A servo's lead leaves through the end wall of its case and needs a guide there. The lead is a flat ribbon of four wires, each 1.4 mm across. The wall is 1.1 mm thick. It has a notch 6.8 mm wide, open at the top until the upper case half closes it at 3.2 mm above the notch's floor. The lead's centre lies 1.3 mm above that floor. The notch's mouth widens to 7.4 mm at the top edge, and this should hardly show from outside.

Users bend the lead sharply at the wall and tug it with up to 10 N; the tug must not reach the solder joints inside. The servo works in dry rooms. Quantity: 30,000 a year.

The piece must grip, seal off the notch visually and bend with the lead, so it is a soft TPE, injection moulded with a side core for the passage.

The neck is as wide as the notch but 3.6 mm high in a 3.2 mm gap. Closing the case squeezes it by 0.4 mm onto the ribbon. The passage is 5.6 x 1.4 mm, the size of the four wires.

A flange 8.8 mm wide sits behind the wall and overlaps the notch by 1 mm a side, so a tug pulls it against the case. Outside, a 7.4 x 4 mm collar covers the widened mouth, but for about 0.2 mm at its two top corners.

From the collar a sleeve runs on for 4 mm and thins from 3.2 to 2.6 mm, so that the lead bends gradually. By a rough sum, the squeeze alone wouldn't hold the wires at 10 N: squeezed by 18%, a TPE of 60 Shore A (about 3.6 MPa) presses with 0.65 MPa on 5.6 x 1.1 mm of ribbon, so with 4 N from above and 4 N from below. At a friction of 0.5 that holds about 4 N, 6 N too little. So the wires are also glued into the passage from the flange's end, over the 2.2 mm of flange and neck, with a cyanoacrylate over a primer, too thick to run on between the wires; the sleeve stays free of it, to bend. The passage measures 12.8 mm round, so the glue covers about 28 mm2 and 10 N loads it with 0.36 MPa in shear, even without the squeeze. Such a bond should bear 1 MPa or more on TPE and on PVC insulation; silicone insulation wouldn't bond. The grommet is glued on before the lead is soldered, at a set distance from the wires' ends that leaves them slack inside. The glued lead needs the 10 N pull test.

CAD program (CadQuery, mm):

```python
"""Grommet. Its origin lies in the case's outer face, at the lead's centre, 1.3 above the notch's floor; the lead runs along x, with +x into the case and z up.

LOW_SEAM (the notch's closed top), LEAD_Z and NOTCH_Z (its floor) are heights above the underside of the case.
"""

import cadquery as cq

LOW_SEAM = 7.2
WALL = 1.1
EDGE_R = 0.3
LEAD_Z, WIRE_D = 5.3, 1.4
COLLAR_W, COLLAR_H, COLLAR_L = 7.4, 4, 1.3
SLEEVE_ROOT, SLEEVE_TIP, SLEEVE_L = (7, 3.2), (6.8, 2.6), 4
GROMMET_R = 0.5
NOTCH_W, NOTCH_Z, NECK_SQUEEZE = 6.8, 4, 0.4  # closing the case squeezes the neck's rubber by 18% onto the lead
FLANGE_W, FLANGE_H, FLANGE_L = 8.8, 4.6, 1


def rounded_rect(width, height):
    return cq.Sketch().rect(width, height).vertices().fillet(GROMMET_R)


neck_l = WALL + 0.1
collar = (
    cq.Workplane("YZ")
    .placeSketch(rounded_rect(COLLAR_W, COLLAR_H))
    .extrude(-COLLAR_L)
    .faces("<X")
    .edges()
    .fillet(EDGE_R - 0.05)
)
sleeve = (
    cq.Workplane("YZ", origin=(-COLLAR_L, 0, 0))
    .placeSketch(
        rounded_rect(*SLEEVE_ROOT),
        rounded_rect(*SLEEVE_TIP).moved(cq.Location(cq.Vector(0, 0, -SLEEVE_L))),
    )
    .loft(ruled=True)
    .faces("<X")
    .edges()
    .fillet(EDGE_R - 0.05)
)
neck = (
    cq.Workplane("YZ")
    .center(0, (LOW_SEAM + NOTCH_Z) / 2 - LEAD_Z)
    .rect(NOTCH_W, LOW_SEAM - NOTCH_Z + NECK_SQUEEZE)
    .extrude(neck_l)
)
# inner flange
flange = (
    cq.Workplane("YZ", origin=(neck_l, 0, 0))
    .placeSketch(rounded_rect(FLANGE_W, FLANGE_H))
    .extrude(FLANGE_L)
)
# the wires are glued in along the neck and flange, not in the sleeve
lead = (
    cq.Workplane("YZ")
    .slot2D(4 * WIRE_D, WIRE_D)
    .extrude(COLLAR_L + SLEEVE_L, both=True)
)

result = collar.union(sleeve).union(neck).union(flange).cut(lead)
```
